Between a geared slewing ring and the hub under a welding table, one plate has to pass on 2.4 kN m of turning torque, 6.3 at the drive's limit. Heights are from the ring's top face. The plate also bears the load, 1,200 kg centred 319 up and 200 off the axis, at any tilt from level to 120 degrees. The ring has a 501 mm bore, twenty M12 threads, 22 deep, on a 550 circle, and teeth out to 612 that need shelter from spatter. The hub is 260 across, with a 129.94 spigot 10 long, eight M16 screws on a 200 circle and two 20 mm dowels on the same circle, the nearest screws 22.5 degrees from each dowel; it must sit true. The table's underside is 45 up, and under its six slots, 20 wide, radius 145 to 530, the first in line with a dowel, 25 must stay free for nuts. Twenty M12 socket screws of the ring's fixed part, on a 452 circle below, must be reachable through a slot with the table on. 150 a year.

The plate may rise 20 mm at most above the ring. It rises 15, which leaves 30 for nuts. At 630 across it overhangs the teeth by 9 mm all round.

Below, a step 5 deep and 500.9 across centres it in the ring's bore. Above, a 262 seat, 2 deep, gives the hub a true face, and a 130 bore centres its spigot. Since the spigot centres, the dowel holes are 20.1: they only key the hub. The M16 holes are tapped, with 18 mm of thread.

The ring's screws are countersunk to keep the top flat under the slots. At the drive's limit the torque puts 6,300/0.275/20 = 1.1 kN across each, and the load's weight up to 11.8/20 = 0.6 more. The pull is worst at a tilt of 120 degrees, with the load's centre turned above the axis: its moment, 11.8 x (0.319 x 0.866 + 0.2 x 0.5) = 4.4 kN m, and half its weight pull the worst screw with 4 x 4.4/0.55/20 + 5.9/20 = 1.9 kN. An M12 of grade 8.8 clamps with some 30 kN, which at a friction of 0.1 still holds (30 - 1.9) x 0.1 = 2.8 kN across, against 1.7. One M16 x 1.5 hole at radius 226 takes a plug. With that out, a key reaches the fixed screws one by one as the table turns.

S235 is cut by laser and drilled; pilot, bore and seat are milled.

CAD program (CadQuery, mm):

```python
"""Adapter. z = 0 is the underside of its pilot, 5 below the ring's top face; z points up to the table."""

import math
import cadquery as cq

RACE_D = 500
RING_GAP = 1
RING_IN_PCD, RING_OUT_PCD, RING_SCREWS = 452, 550, 20
ADAPTER_PILOT = RACE_D + RING_GAP - 0.1
TABLE_PCD, TABLE_SCREWS = 200, 8
TABLE_DOWEL_SLIP = 20.1
ADAPTER_D, ADAPTER_T, ADAPTER_STEP, ADAPTER_BORE = 630, 20, 5, 130
PLUG_D = 16
HUB_SEAT_D, HUB_SEAT = 262, 2  # machined seat for the hub: diameter, depth
CLEAR = {3: 3.4, 4: 4.5, 5: 5.5, 6: 6.6, 8: 9, 10: 11, 12: 13.5, 16: 17.5}
SINK = 2.24  # ISO 10642 head, in diameters


def polar(r, angle, about=(0, 0)):
    return about[0] + r * math.cos(math.radians(angle)), about[1] + r * math.sin(math.radians(angle))


def bolt_circle(d, count, start=0, about=(0, 0)):
    return [polar(d / 2, start + k * 360 / count, about) for k in range(count)]


RING_OUT_HOLES = bolt_circle(RING_OUT_PCD, RING_SCREWS)
PLUG_AT = (RING_IN_PCD / 2, 0)
TABLE_HOLES, TABLE_DOWELS = bolt_circle(TABLE_PCD, TABLE_SCREWS, 22.5), bolt_circle(TABLE_PCD, 2)


adapter = (
    cq.Workplane("XY")
    .circle(ADAPTER_PILOT / 2)  # pilot in the slewing ring
    .circle(ADAPTER_BORE / 2)
    .extrude(ADAPTER_STEP)
    .faces(">Z")
    .workplane(origin=(0, 0, 0))
    .circle(ADAPTER_D / 2)
    .circle(ADAPTER_BORE / 2)
    .extrude(ADAPTER_T - ADAPTER_STEP)
    .faces(">Z")
    .workplane(origin=(0, 0, 0))
    .circle(HUB_SEAT_D / 2)
    .cutBlind(-HUB_SEAT)
    .pushPoints(RING_OUT_HOLES)
    .cskHole(CLEAR[12], SINK * 12, 90)
    .pushPoints(TABLE_HOLES)
    .hole(16)
    .pushPoints(TABLE_DOWELS)
    .hole(TABLE_DOWEL_SLIP)
    .pushPoints([PLUG_AT])
    .hole(PLUG_D)
)

result = adapter
```
